Three motor leads, each 1.4 mm thick, lie side by side over 4.3 mm along the flat top of a drone's arm, and need a guard against grit, grass and knocks through which they can still be inspected. The arm is at least 8 mm wide there, the leads run straight for about 30 mm, and propeller blades pass 13 mm above the arm; no load acts but the rotor's wash and light blows, and 12,000 guards are used a year.

Since the section is the same from end to end, I extrude a channel and saw it to 25 mm. Clear polycarbonate shows the leads and takes blows without cracking.

Inside, the channel is 4.6 mm wide and 2.0 mm high, so the three leads lie flat with 0.3 mm to spare across and 0.6 mm above. Walls of 0.8 mm bring the outside to 6.2 × 2.8 mm, which sits within the 8 mm arm and far below the blades. The upper corners are rounded, so that grass slides off.

The open side goes down. The two wall edges are taped to the arm, which saves drilling a part that takes the crash loads. A cover can be prised off when a motor is changed.

The part in FreeCAD (millimetres):

```python
"""Wire cover. A clear channel over one motor's three leads."""

import FreeCAD as App
import Part
from FreeCAD import Vector

COVER_L = 25
COVER_W = 6.2
COVER_H = 2.8
COVER_WALL = 0.8


def rounded_block(width, height, radius):
    """A block along X, standing on z = 0, with its two long top edges rounded."""
    block = Part.makeBox(COVER_L, width, height, Vector(-COVER_L / 2, -width / 2, 0))
    top_edges = [
        e for e in block.Edges
        if abs(e.CenterOfMass.x) < 1e-4 and abs(e.CenterOfMass.z - height) < 1e-4
    ]
    return block.makeFillet(radius, top_edges)


outer = rounded_block(COVER_W, COVER_H, 1.5 * COVER_WALL)
channel = rounded_block(COVER_W - 2 * COVER_WALL, COVER_H - COVER_WALL, COVER_WALL / 2)
cover = outer.cut(channel)

result = cover
Part.show(result)
```
